Each drive wheel of a 66 kg indoor robot has a fixed axle, held up against the underside of a sprung carrier. We need the piece that holds it there.
- Axle: 15 mm across, with a flat 6 mm above its centre that bears on the carrier.
- Carrier: 31.75 mm wide along the axle, with two M6 threads from below, 15 mm to each side of the axle's centre.
- The motor turns the axle with up to 15 N m.
- The tyre's middle is 46 mm outboard of the carrier's middle. It pushes up with 650 N if the full robot leans on it.
- A mechanic removes the piece from below, through an opening 52 mm long across the axle.
- Spray from the tyre reaches it.
- 400 a year.

The flat must stay shut against two loads. It is 9 mm wide, so 15 N m needs 15/0.0045 = 3.3 kN. The leaning robot adds 650 × 30/16 = 1.2 kN about the carrier's outer edge. Two M6 screws at 3 kN each cover the 4.5 kN.

I saw the block from 19.05 mm aluminium bar, 31.75 mm wide to match the carrier and 44 mm long, which passes the opening with 4 mm at each end. The saddle is milled from the side, 15.04 mm wide with a round bottom, so the axle drops in without play that matters. The top stops 0.5 mm short of the carrier, so the screws load the axle and not the block's shoulders.

The weakest section is the 6.0 mm under the saddle. At 3 kN a screw it sees about 3,000 × 11.25 / (31.75 × 6.03²/6) = 175 MPa, against a yield of some 275. The screws therefore need a set torque, not their full preload.

CAD program (build123d, mm):

```python
"""Axle clamp. Draws the axle's flat up against the carrier; with its two screws out, the motor drops through the wheel well"""

from build123d import *

AXLE_D = 15
AXLE_FLAT = 6
CARRIER = 31.75
CLAMP_L, CLAMP_H, CLAMP_SCREWS, CLAMP_GAP, SADDLE = 44, 19.05, 30, 0.5, AXLE_D + 0.04
CLEAR = {3: 3.4, 4: 4.5, 5: 5.5, 6: 6.6}  # ISO 273 clearance holes


def pair(pitch, x=0.0, y=0.0):
    return [(x - pitch / 2, y), (x + pitch / 2, y)]


def holes(places, d, reach=8.0):
    """Holes through the sheet or wall at each place."""
    with Locations(*places):
        Cylinder(d / 2, 2 * reach, mode=Mode.SUBTRACT)


with BuildPart() as part:
    with BuildSketch(Plane.YZ):
        with Locations((0, AXLE_FLAT - CLAMP_GAP - CLAMP_H / 2)):
            Rectangle(CLAMP_L, CLAMP_H)
        with Locations((0, AXLE_D / 2)):
            SlotCenterToCenter(AXLE_D, SADDLE, rotation=90, mode=Mode.SUBTRACT)
    extrude(amount=CARRIER / 2, both=True)
    holes([(y, x) for x, y in pair(CLAMP_SCREWS)], CLEAR[6], CLAMP_H)

result = part.part
```
